A pneumatic cylinder pushes workpieces with this part, at up to 3,117 N. It goes on an M16 x 1.5 rod end that enters it by 17 mm, and a jam nut, 24 mm across flats, locks it from behind. Workpieces are met 43 mm in front of that nut, and the fitter needs about 4 mm of adjustment backward. The rod is free to turn. An inductive sensor must also recognise the part in any rotation: its face stands 25 mm from the rod's axis, and it responds surely only within 5 mm. The rod is unguided, so weight counts. It works indoors among chips and dust, and 400 are needed a year.

Because the rod can turn, only a round head keeps the same distance to the sensor. A diameter of 41 mm leaves a gap of 4.5 mm, inside the 5 mm that the sensor needs, and the metal must be steel for it to respond well.

The head is 43 mm long, from jam nut to workpiece. The hole is blind, so the pushing face stays whole, with 14 mm of steel in front of the drill point. It is tapped 21 mm deep: the rod uses 17 mm, and the other 4 mm are the backward adjustment.

The face takes 3,117 N on 1,170 mm², or 2.7 MPa, so C45 needs no hardening for this load. Both rims are chamfered 1.2 mm. The mass is about 0.4 kg. It is turned from bar and painted, with the thread masked.

CAD program (FreeCAD, mm):

```python
"""Pusher head."""

from math import radians, tan
import FreeCAD as App
import Part
from FreeCAD import Vector

EDGE = 0.5
ROD_THREAD, ROD_PITCH = 16, 1.5  # ISO 15552 KK
HEAD_D, HEAD_LENGTH, HEAD_CHAMFER = 41, 43, 1.2
HEAD_THREAD, HEAD_HOLE, DRILL_POINT = 21, 26, 140

head = Part.makeCylinder(HEAD_D / 2, HEAD_LENGTH)
head = head.makeChamfer(HEAD_CHAMFER, [e for e in head.Edges if isinstance(e.Curve, Part.Circle)])

# blind tapped hole for the rod
core = ROD_THREAD - ROD_PITCH
head = head.cut(Part.makeCylinder(ROD_THREAD / 2, HEAD_THREAD))
head = head.cut(Part.makeCone(ROD_THREAD / 2 + EDGE, ROD_THREAD / 2, EDGE))
head = head.cut(Part.makeCylinder(core / 2, HEAD_HOLE))
head = head.cut(Part.makeCone(core / 2, 0, core / 2 / tan(radians(DRILL_POINT / 2)), Vector(0, 0, HEAD_HOLE)))

result = head.removeSplitter()
Part.show(result)
```
